Rain runs down the front of a wind turbine's generator, just where its shaft comes out. Keep it from the shaft opening without touching anything fixed: in a 4 m/s breeze the blades give only 0.1 N·m, and a rubbing seal would use up part of that.

Datum is the front face of the cover's fixed nose.
- The nose is 50 mm across in front, with a 2 mm rounded edge, and 52 mm at its root, 19 mm back.
- The shaft is 20 mm. On it a collar, 20.2 mm inside and 26.5 mm outside, ends 1.2 mm in front of the datum.
- The turbine's hub follows, with a flat pad 28 mm across. The rest of its back lies 0.5 mm further forward.
- The shaft's nut clamps the whole row with 16 kN.

The part turns with the shaft, at up to 700 rpm, outdoors from -30 to +60 °C. Annual need: 20,000.

A cup that spins with the shaft and reaches back over the nose throws the water off and has no friction. It is blanked and drawn from 0.8 mm stainless 304, since a coating would be crushed under the clamped face and rust would start there.

Inside it is 53 mm across and 7 mm deep. The rim therefore overlaps the nose by 7 - 1.2 = 5.8 mm, with 1.2 to 1.7 mm of air between them all round. That is enough for the shaft's end play. So shallow a cup is drawn in one stroke, with an inside corner of 2.5 mm.

The flat bottom is clamped between collar and hub, so it needs no fastening of its own. The collar's face has 231 mm², and 16 kN on it is 69 MPa, which the steel bears without yielding.

The 20.2 mm bore slips over the shaft and keeps the cup close to centre.

The part in CadQuery (millimetres):

```python
"""Slinger. Drawn cup that turns with the hub and throws the rain off the cover's nose.
The inside of its bottom is z = 0, 1.2 mm in front of the nose's face, and +z points to the hub."""

import cadquery as cq

HUB_BORE = 20
SLEEVE_PLAY = 0.2
SLINGER_D, SLINGER_L, SLINGER_T, SLINGER_CORNER = 53, 7, 0.8, 2.5  # inside


def slinger_form(grown, length):
    """The solid form of the slinger's inside, or of its outside, from the rim to the bottom."""
    return (
        cq.Workplane("XY", origin=(0, 0, -length))
        .circle(SLINGER_D / 2 + grown)
        .extrude(length + grown)
        .faces(">Z")
        .edges()
        .fillet(SLINGER_CORNER + grown)
    )


slinger = (
    slinger_form(SLINGER_T, SLINGER_L)
    .cut(slinger_form(0, SLINGER_L))
    .faces(">Z")
    .workplane(origin=(0, 0, 0))
    .hole(HUB_BORE + SLEEVE_PLAY)
)

result = slinger
```
